A 10.3 kg transformer is screwed to a cabinet plate that may stand upright. This part joins its core to the plate. Datum: the centre of the core's plan, X across the width, Y across the depth.

- The core's underside is 150 mm (X) by 66.6 mm (Y), flat only out to X = ±72.5. It consists of steel sheets on edge, stacked along Y, and every sheet must be held and earthed.
- The plate has four M6 holes at X = ±61, Y = ±53. Their Y positions can be 3 mm out.
- The centre of mass is 70 mm off the plate.
- Room on the plate: 170 x 140 mm.
- Indoor air, with some condensation.
- 20,000 a year.

At this volume I stamp the foot from 2.5 mm galvanised strip in a progressive die; the zinc deals with condensation. The section is a shallow hat. A 67 mm flat seat takes the core, and two flanges lie on the plate with the seat 5 mm above it, so a seat warped by welding does not touch the plate.

The seat is 141 mm wide. That leaves 2 mm of flat core beyond each end, where one weld crosses all the sheets. The flanges widen to 150 mm round the screws.

The slots are 7 x 13 mm, long in Y, and give an M6 screw 3.5 mm either way. They start 4.8 mm from the bends, so forming does not distort them.

On an upright plate the weight tips with 101 N x 70 mm = 7.1 Nm, or 67 N on the upper pair of screws. At 19.5 mm from the seat's edge, that bends the 141 x 2.5 mm section to about 9 MPa.

The part in CadQuery (millimetres):

```python
"""Foot."""

from math import radians, tan
import cadquery as cq

FOOT_W, FOOT_D, FOOT_T, FOOT_RISE = 150, 126, 2.5, 5
SEAT_W, SEAT_D, FLANGE_D, FOOT_CORNER = 141, 67, 19.5, 1.25
STEP_ANGLE, STEP_R = 50, 3
FIX_X, FIX_Y, FIX_W, FIX_L = 122, 106, 7, 13
CORE_Z = FOOT_T + FOOT_RISE

knee = SEAT_D / 2 + (STEP_R + FOOT_T / 2) * tan(radians(STEP_ANGLE / 2))
ankle = knee + FOOT_RISE / tan(radians(STEP_ANGLE))
# the bend corners of the two skins lie this far either side of the mid-line corners
skew = FOOT_T / 2 * tan(radians(STEP_ANGLE / 2))

foot = (
    cq.Workplane("YZ")
    .polyline([
        (-FOOT_D / 2, 0), (-ankle + skew, 0), (-knee + skew, FOOT_RISE),
        (knee - skew, FOOT_RISE), (ankle - skew, 0), (FOOT_D / 2, 0),
        (FOOT_D / 2, FOOT_T), (ankle + skew, FOOT_T), (knee + skew, CORE_Z),
        (-knee - skew, CORE_Z), (-ankle - skew, FOOT_T), (-FOOT_D / 2, FOOT_T),
    ])
    .close()
    .extrude(FOOT_W / 2, both=True)
)

# inside of the bends, then outside
foot = (
    foot.edges("|X")
    .filter(lambda e: abs(e.Center().y) < FOOT_D / 2 - 1
            and abs(e.Center().z - CORE_Z / 2) < FOOT_RISE / 2)
    .fillet(STEP_R)
)
foot = (
    foot.edges("|X")
    .filter(lambda e: abs(e.Center().y) < FOOT_D / 2 - 1
            and abs(e.Center().z - CORE_Z / 2) > FOOT_RISE / 2)
    .fillet(STEP_R + FOOT_T)
)

flanges = (
    cq.Workplane("XY")
    .rarray(1, FOOT_D - FLANGE_D, 1, 2)
    .rect(FOOT_W, FLANGE_D)
    .extrude(CORE_Z)
    .edges("|Z")
    .fillet(FOOT_CORNER)
)
plan = (
    cq.Workplane("XY")
    .rect(SEAT_W, FOOT_D)
    .extrude(CORE_Z)
    .union(flanges)
)
slots = (
    cq.Workplane("XY")
    .rarray(FIX_X, FIX_Y, 2, 2)
    .slot2D(FIX_L, FIX_W, 90)
    .extrude(CORE_Z)
)

result = foot.intersect(plan).cut(slots)
```
